Inside a fire nozzle, a central rod holds the baffle that spreads the water, and this part must hold the rod on the axis while 60 L/s flow past it. It is fixed to the end of a stainless pipe of 68 mm bore and about 80 outside, within a nozzle body of 80 bore that leaves 14 mm of length; the rod ends in an M10 × 1 thread 10 mm long. Water at 12 bar on the 84 mm baffle can pull the rod downstream with 6.7 kN, the nozzle's own outlet is 1,590 mm² and should stay the narrowest place, the water carries grit, and the yearly need is 100.

Three spokes centre the rod with the least in the way of the water. The part is a flat profile, so I laser-cut it from 12 mm stainless 304 plate and tap the hub M10 × 1 right through. It is welded to the pipe, which is also stainless.

The rim is 78 outside, 1 mm clear of the nozzle body all round, and 68 inside, flush with the pipe's bore. The hub is 24 across and the vanes are 8 wide. That leaves about 2,650 mm² open, 1.7 times the outlet, so the nozzle still sets the flow.

Each vane takes a third of the pull, 2.2 kN, over a free length of 22 mm. Held at hub and rim, it bends with 2,233 × 22 / 2 / 192 = 128 MPa, against a yield of about 205. That relies on a sound weld at the rim. The 12 mm thickness serves the vanes' strength and gives the rod's whole thread its grip.

CAD program (CadQuery, mm):

```python
"""Vane ring. z runs downstream along the nozzle's axis, and the pipe ends at z = 122."""

import cadquery as cq

VANE_FROM, VANE_T, VANE_RING_D, VANE_W, VANE_HUB, NOZZLE_BORE = 122, 12, 78, 8, 24, 72

base = cq.Workplane("XY", origin=(0, 0, VANE_FROM))

ring = base.circle(VANE_RING_D / 2).circle(VANE_RING_D / 2 - 5).extrude(VANE_T)
hub = base.circle(VANE_HUB / 2).extrude(VANE_T)

for angle in (0, 120, 240):
    vane = (
        base.transformed(rotate=(0, 0, angle))
        .center(NOZZLE_BORE / 4, 0)
        .rect(NOZZLE_BORE / 2, VANE_W)
        .extrude(VANE_T)
    )
    hub = hub.union(vane)

result = ring.union(hub).cut(base.circle(10 / 2).extrude(VANE_T))
```
